We need the plate that ties a glass lifter's frame to its turntable. It closes a 320 mm square opening between four 50 mm square tubes, with its top face 20 mm below theirs. Take the opening's centre as datum.

- A spindle comes up through the centre. Its 44 mm pilot locates it. Its 88 mm flange bears on the underside, and six M10 screws on a 33 mm radius reach 10 mm past the flange.
- A sprung latch with a 12 mm tip comes down from above, 83 mm from the centre, and reaches 10 mm below the top face. It must lock every 45 degrees.

With the glass level, about 8.6 kN pushes up through the flange. With it upright, the spindle applies 0.8 kN m of bending and the latch 9.5 kN sideways. It works outdoors, and water must not stand on it. 300 a year.

The plate is welded in along all four sides, so I use weldable S355, laser-cut to 319.8 mm square to drop into the opening.

It is 10 mm thick, which gives the M10 screws a full diameter of thread. The bending loads the worst screw with 2 x 820 / (6 x 0.033) = 8.3 kN, well within an M10. The holes are drilled and tapped in a jig round a 44.3 mm bore that takes the pilot.

Eight radial slots, 18 x 12.6 mm, take the latch. Of their sizes, only the width affects the turning play; the extra length forgives an error in the latch's radius. At 9.5 kN the tip's nominal bearing, on 12 x 8.5 mm, is 93 MPa. A round tip really touches the slot's straight side along a line, so it may leave a small dent. Both faces of each slot have a 0.5 mm chamfer, which leads the tip in.

The plate lies in a well, so each side has two shallow notches, 24 mm long, where the weld is left out and water drains.

CAD program (build123d, mm):

```python
"""Hub plate. The index slots are chamfered on both faces; on top this also leads the latch plunger in."""

from build123d import *

CHAMFER = 0.5
HUB_INSIDE = 320
HUB_PLATE = 10
HUB_PLATE_GAP = 0.1
HUB_PLATE_R = 6
DRAIN, DRAIN_PITCH = (24, 3), 74  # two gaps in the weld along each side let water off the hub plate
INDEX_R, INDEX_COUNT, INDEX_SLOT = 83, 8, (18, 12.6)
SPINDLE_HOLE, SPINDLE_BOLT_R, SPINDLE_BOLTS = 44.3, 33, 6

with BuildPart() as plate:
    with BuildSketch():
        RectangleRounded(HUB_INSIDE - 2 * HUB_PLATE_GAP, HUB_INSIDE - 2 * HUB_PLATE_GAP, HUB_PLATE_R)
        with PolarLocations(INDEX_R, INDEX_COUNT):
            SlotOverall(*INDEX_SLOT, mode=Mode.SUBTRACT)
        with PolarLocations(HUB_INSIDE / 2, 4), GridLocations(0, DRAIN_PITCH, 1, 2):
            SlotOverall(DRAIN[0], 2 * DRAIN[1], rotation=90, mode=Mode.SUBTRACT)
    extrude(amount=HUB_PLATE)
    chamfer([edge for face in plate.faces().filter_by(Plane.XY) for rim in face.inner_wires() for edge in rim.edges()], CHAMFER)
    Hole(SPINDLE_HOLE / 2)
    with PolarLocations(SPINDLE_BOLT_R, SPINDLE_BOLTS):
        Hole(10 / 2)  # M10

result = plate.part
```
